An infrared burner has no fan: its gas jet must draw in the combustion air. This part takes in that air, mixes it with the gas and passes it to the burner's pipe. Distances are along its axis from the intake face.

- Jet: 0.45 kg/h of LPG at about 54 m/s, from a nozzle whose tip is at 31 mm. It must draw about 6 m³/h of air.
- Nozzle carrier: a round nose of 16 mm on the axis, entering 24 mm, with a groove 7 mm wide and 14 mm across at 11 mm. Its shoulder rests on the intake face. It must be held there at any angle and come out for a change of gas.
- Air disc: 72 mm across, closes flat on the intake face.
- Outlet: a taper pipe R 1 1/2, on the axis, enters 17 mm and is tightened to 80 N m.
- Length: 300 mm at most.
- Quantity: 5,000 a year.

The jet's thrust is only about 7 mN, so the passage comes first. It narrows from a 62 mm intake to a 28 mm throat, then opens to 42 mm over 134 mm. That is 6 degrees included, gentle enough for the stream to follow the wall and regain pressure. A curved hollow like this is sand cast in grey iron round a core, 238 mm long.

A bridge 24 mm wide crosses the mouth and carries the nozzle in a 16 mm bore. The windows beside it open more than twice the throat's area. The bridge widens slightly toward the wall, so the core can leave its box. An M6 hole runs lengthwise inside the bridge to the groove, so the clamping screw never crosses the air.

The outlet collar is an octagon, 56 mm across flats, to hold against the 80 N m. Its Rp 1 1/2 thread is 20 mm long, with an undercut behind it.

CAD program (OpenSCAD, mm):

```openscad
// Mixer.

$fn = 96;

WALL = 4.5;
CAST_R = 3;
PIPE_THREAD = 47.803;
PIPE_THREAD_L = 20;
MIXER_L = 238;
BAND_D = 72;
BAND_L = 20;
INTAKE_D = 70;
INTAKE_L = 52;
WAIST_D = 43;
WAIST_AT = 64;
TUBE_D = 50;
COLLAR_AF = 56;
COLLAR_L = 37;
COLLAR_CHAMFER = 3;
PAD_L = 34;
PAD_W = 11;
PAD_AT = 28;
PAD_H = 2.5;
MOUTH_D = 61;
INTAKE_BORE = 62;
THROAT_D = 28;
THROAT_AT = 68;
THROAT_L = 12;
OUTLET_D = 42;
BRIDGE_T = 24;  // narrowest in the middle, so that the core leaves its box
BRIDGE_L = 22;
SET_SCREW_D = 6;
SET_SCREW_HOLE = 6.6;
SET_SCREW_SUNK = 10;
UNDERCUT_D = 48.5;  // behind the pipe thread
UNDERCUT_L = 4;
NOSE_D = 16;
eps = 0.01;

function unit(v) = v / norm(v);

// The arc of radius r that rounds corner b between a and c.
function fillet(a, b, c, r, steps = 16) =
    let (u = unit(a - b), v = unit(c - b),
         half = acos(u * v) / 2,
         centre = b + unit(u + v) * r / sin(half),
         first = b + u * r / tan(half) - centre,
         start = atan2(first[1], first[0]),
         sweep = (cross(u, v) < 0 ? 1 : -1) * (180 - 2 * half))
    [for (i = [0:steps]) let (t = start + sweep * i / steps) centre + r * [cos(t), sin(t)]];

// An outline of [x, y] corners; [x, y, r] is a corner with a fillet.
function rounded(points) =
    let (n = len(points), xy = [for (p = points) [p[0], p[1]]])
    [for (i = [0:n - 1])
        each len(points[i]) == 2
            ? [xy[i]]
            : fillet(xy[(i + n - 1) % n], xy[i], xy[(i + 1) % n], points[i][2])];

// A solid of revolution about Z, from its half section in (radius, z).
module turned(outline) {
    rotate_extrude() polygon(rounded(outline));
}

// A blind hole from z = 0 down, with the point of a 140 degree drill.
module drilled(d, deep) {
    turned([[0, eps], [d / 2, eps], [d / 2, -deep], [0, -deep - d / 2 * tan(20)]]);
}

module mixer_outside() {
    collar_at = MIXER_L - COLLAR_L;
    r = COLLAR_AF / 2 - 0.5;

    // octagonal collar
    intersection() {
        translate([0, 0, collar_at])
            linear_extrude(COLLAR_L)
                circle(COLLAR_AF / 2 / cos(180 / 8), $fn = 8);
        turned([
            [0, collar_at], [r, collar_at],
            [r + COLLAR_CHAMFER, collar_at + COLLAR_CHAMFER],
            [r + COLLAR_CHAMFER, MIXER_L - COLLAR_CHAMFER],
            [r, MIXER_L], [0, MIXER_L]
        ]);
    }

    // band, intake, waist and tube
    turned([
        [0, 0], [BAND_D / 2, 0], [BAND_D / 2, BAND_L],
        [INTAKE_D / 2, BAND_L + 2], [INTAKE_D / 2, INTAKE_L, WALL],
        [WAIST_D / 2, WAIST_AT, WALL],
        [TUBE_D / 2, collar_at - COLLAR_CHAMFER, WALL],
        [r, collar_at], [r, collar_at + eps], [0, collar_at + eps]
    ]);

    // pad with 20 degrees of draft
    hull()
        for (side = [-1, 1])
            translate([INTAKE_D / 2 - 1, 0, PAD_AT + side * (PAD_L - PAD_W) / 2])
                rotate([0, 90, 0])
                    cylinder(h = PAD_H + 1, r1 = PAD_W / 2, r2 = PAD_W / 2 - (PAD_H + 1) * tan(20));
}

// Two windows beside the bridge that carries the holder, then intake, throat and diffuser.
module mixer_passage() {
    turned([
        [0, BRIDGE_L], [INTAKE_BORE / 2, BRIDGE_L],
        [INTAKE_BORE / 2, INTAKE_L - WALL, 12],
        [THROAT_D / 2, THROAT_AT, 12],
        [THROAT_D / 2, THROAT_AT + THROAT_L],
        [OUTLET_D / 2, MIXER_L - PIPE_THREAD_L - UNDERCUT_L],
        [OUTLET_D / 2, MIXER_L + eps], [0, MIXER_L + eps]
    ]);

    x = BAND_D / 2;
    y = BRIDGE_T / 2;
    wide = BRIDGE_T / 2 + BAND_D / 2 * tan(1);
    translate([0, 0, -eps])
        linear_extrude(BRIDGE_L + 2 * eps)
            offset(r = CAST_R) offset(delta = -CAST_R)
                difference() {
                    circle(MOUTH_D / 2);
                    polygon([[0, -y], [x, -wide], [x, wide], [0, y], [-x, wide], [-x, -wide]]);
                }
}

difference() {
    mixer_outside();
    mixer_passage();
    translate([0, 0, -eps])
        cylinder(h = BRIDGE_L + 2 * eps, d = NOSE_D);

    // set screw; z runs outward along the bridge
    translate([0, 0, BRIDGE_L / 2]) rotate([0, -90, 0]) {
        cylinder(h = BAND_D / 2, d = SET_SCREW_D);
        translate([0, 0, BAND_D / 2])
            drilled(SET_SCREW_HOLE, SET_SCREW_SUNK);
    }

    // pipe thread and its undercut
    translate([0, 0, MIXER_L - PIPE_THREAD_L - eps])
        cylinder(h = PIPE_THREAD_L + 2 * eps, d = PIPE_THREAD);
    translate([0, 0, MIXER_L - PIPE_THREAD_L - UNDERCUT_L])
        cylinder(h = UNDERCUT_L, d = UNDERCUT_D);
}
```
